- Seals a boxed speaker to the inside of a case wall, so that its sound leaves through the wall and doesn't fill the case.
- Datum: centre of the speaker's front; y along its length, z along its height.
- Speaker front: 20 x 15 mm with 1 mm corners; diaphragm 13 x 9 in the middle. A thin mesh covers the whole front.
- Wall: parallel to it, 1.0 mm from the mesh, with three 2.3 mm holes at y -7.3, -3.3 and 0.7, all at z -4.5.
- Neither the holes nor the diaphragm may be covered.
- The speaker is pressed squarely onto the wall and must stay there while the case is open.
- 50,000 a year, used indoors.

The outermost hole decides the shape. Its edge reaches y -8.45 and z -5.65, well outside the diaphragm. A frame 1.5 mm wide along the speaker's rim has an opening of 17 x 12, which ends at 8.5 and 6.0. All three holes stay open, though the outermost by only 0.05 mm. A slip in placing would cover a sliver of it, which does little harm.

Outside, the frame follows the speaker: 20 x 15 with 1 mm corners.

The material is closed-cell foam, 1.5 mm thick and squeezed to 1.0. It closes the gap all round and keeps the speaker from buzzing on the wall. Adhesive on both faces holds the speaker in place during assembly. It is die cut from flat sheet.

The model, in CadQuery:

```python
"""Speaker gasket, at its free thickness. It is drawn flat: its x is the brief's y, its y the brief's z, and its own z runs from the mesh to the wall."""

import cadquery as cq

SEAL_T = 1.5
SEAL_WEB = 1.5
SPEAKER_L = 20
SPEAKER_H = 15


def die_cut(size, r, thickness, opening, opening_r):
    """A flat piece with round corners and an opening in its middle."""
    blank = cq.Workplane("XY").rect(*size).extrude(thickness).edges("|Z").fillet(r)
    window = cq.Workplane("XY").rect(*opening).extrude(thickness).edges("|Z").fillet(opening_r)
    return blank.cut(window)


result = die_cut(
    size=(SPEAKER_L, SPEAKER_H),
    r=1,
    thickness=SEAL_T,
    opening=(SPEAKER_L - 2 * SEAL_WEB, SPEAKER_H - 2 * SEAL_WEB),
    opening_r=0.5,
)
```
